Two light belt stages in a robot's wrist need three equal pulleys: two on motors and one on a gear's input shaft.

- All shafts are 8 mm, with a flat 0.5 mm deep and no key. The motors' shafts have a 10 mm shoulder, 9 mm from their end.
- The belt has the high-torque GT profile, 3 mm pitch, and is 6 mm wide. The stages are laid out for 25 teeth.
- Each pulley guides one edge of the belt; its partner guides the other. The belt must go on from the open side.
- Worst torque 0.96 N m, reversing, at up to 5,000 rpm.
- A technician must be able to take it off with a hex key.
- Yearly need: 900.

An 8 mm shaft with a flat leaves a set screw as the simplest drive. An M3 screw presses on the flat. At about 1.2 kN and a friction of 0.15 on both sides of the shaft, it holds 0.15 × 1,200 × (0.0035 + 0.004) = 1.35 N m against 0.96. The margin is modest, so it needs thread locker and a test with reversing load. The flat keeps a loose pulley from spinning freely.

The body is turned from 6061 bar, and its 25 grooves are milled from one end. They follow the GT profile for 3 mm pitch: 1.17 mm deep and 2.3 mm wide at the mouth, with a round floor, curved flanks and tips rounded to 0.25 mm. Plain slots 1.9 mm wide would be 0.4 mm too narrow at the mouth, and their sharp edges would wear the belt. The floor's radius of 0.87 mm lets a 1.5 mm end mill follow the whole outline. The shop takes the tolerances from the belt maker's groove drawing for 25 teeth. The pulley is 9.5 mm wide, with 7.9 mm of teeth for the 6 mm belt and one flange of 26 mm. Without a second flange the belt slides on from the open side.

The screw's hole goes through a tooth. A 5 mm screw ends 8.5 mm from the axis, under the grooves' floor at 10.4 mm, so the belt never touches it.

The part in CadQuery (millimetres):

```python
"""Small pulley."""

import math
import cadquery as cq

LEAD = 0.5  # lead-in of seats
EDGE = 0.3

SHAFT = 8
pitch, teeth = 3, 25
tip = (teeth * pitch / math.pi - 0.76) / 2
# GT groove for 3 mm pitch and 25 teeth: where its arcs end on one side, counted outward from the tip circle and aside from the groove's middle.
# The last end stands just over the tip circle, for a clean cut
GROOVE = [(-0.683, 0.781), (-0.263, 0.918), (-0.056, 1.19)]
GROOVE_R = (-0.25, 1.55, 0.87, 1.55, -0.25)  # of tip, flank, floor, flank and tip; the tips bend the other way
PULLEY_WIDTH = 9.5
PULLEY_FLANGE = 1.6

# It has one flange, on z = 0
flange = (
    cq.Workplane("XY")
    .circle(round(2 * tip + pitch) / 2)
    .extrude(PULLEY_FLANGE)
    .edges("%CIRCLE")
    .chamfer(EDGE)
)
blank = (
    cq.Workplane("XY")
    .circle(tip)
    .extrude(PULLEY_WIDTH)
    .faces(">Z")
    .edges()
    .chamfer(EDGE)
    .union(flange)
    .faces(">Z")
    .workplane()
    .hole(SHAFT)
    .edges(cq.selectors.RadiusNthSelector(0))
    .chamfer(EDGE)
)

ends = [(x, -y) for x, y in reversed(GROOVE)] + GROOVE
groove = cq.Workplane("XY", origin=(0, 0, PULLEY_FLANGE)).moveTo(*ends[0])
for end, radius in zip(ends[1:], GROOVE_R):
    groove = groove.radiusArc(end, radius)
groove = groove.lineTo(1, ends[-1][1]).lineTo(1, ends[0][1]).close().extrude(PULLEY_WIDTH)

grooves = (
    cq.Workplane("XY")
    .polarArray(tip, 180 / teeth, 360, teeth)
    .eachpoint(lambda place: groove.val().moved(place))
)

set_screw_z = (PULLEY_FLANGE + PULLEY_WIDTH) / 2
set_screw_hole = (
    cq.Workplane("YZ", origin=(0, 0, set_screw_z))
    .circle(3 / 2)
    .extrude(tip + LEAD)
)

result = blank.cut(grooves).cut(set_screw_hole)
```
